At each end of a container spreader is a hollow cross beam with a twistlock at either tip. This part closes it from below. Datum: the beam's middle, at the lower edge of its two side plates.

The side plates are 15 thick and stand 170 apart inside. Their lower edge is level up to 960 either side and then slopes down to the corners. The lock housings are solid blocks that start 1,055 from the middle.

Each lock pulls down with about 110 kN, while the beam is held near its middle. So the underside is pressed together lengthwise; count on 160 kN if this part took it all. The beam also gets twisted when a box hangs unevenly. Rain gets in from above and has to get out. 800 a year.

Two separate side plates resist twisting poorly. Joined below by a welded floor they become part of a closed box, and the floor also keeps their lower edges from buckling sideways.

The part is a plain strip of S355, 170 wide, to fit between the plates. With a thickness of 10 the full 160 kN would make 94 MPa. Its width is then only 17 times its thickness, so it won't buckle between its two long welds.

It is 1,920 long and ends where the side plates' edge begins to slope, so it needs no bend. That leaves an opening of 95 before each lock housing, through which rain and dirt fall out; no drain holes weaken the strip. Near the tips the bending has almost faded, so the floor isn't missed there. The strip is cut square from plate and painted with the beam.

Its underside lies 10 above the side plates' lower edges. Flush with them, it would leave no corner for a fillet weld from below, and once the second plate is on, its seam can't be reached from inside. The step of 10 gives both long welds their corner, and they are laid from below.

The model, in CadQuery:

```python
"""End beam floor."""

import cadquery as cq

END_HALF = 100
END_T = 15
CORNER_T = 10
FLOOR_RISE = 10  # above the side plates' lower edges, for fillet welds from below

result = (
    cq.Workplane("XY")
    .workplane(offset=FLOOR_RISE)
    .rect(2 * (END_HALF - END_T), 1920)
    .extrude(CORNER_T)
)
```
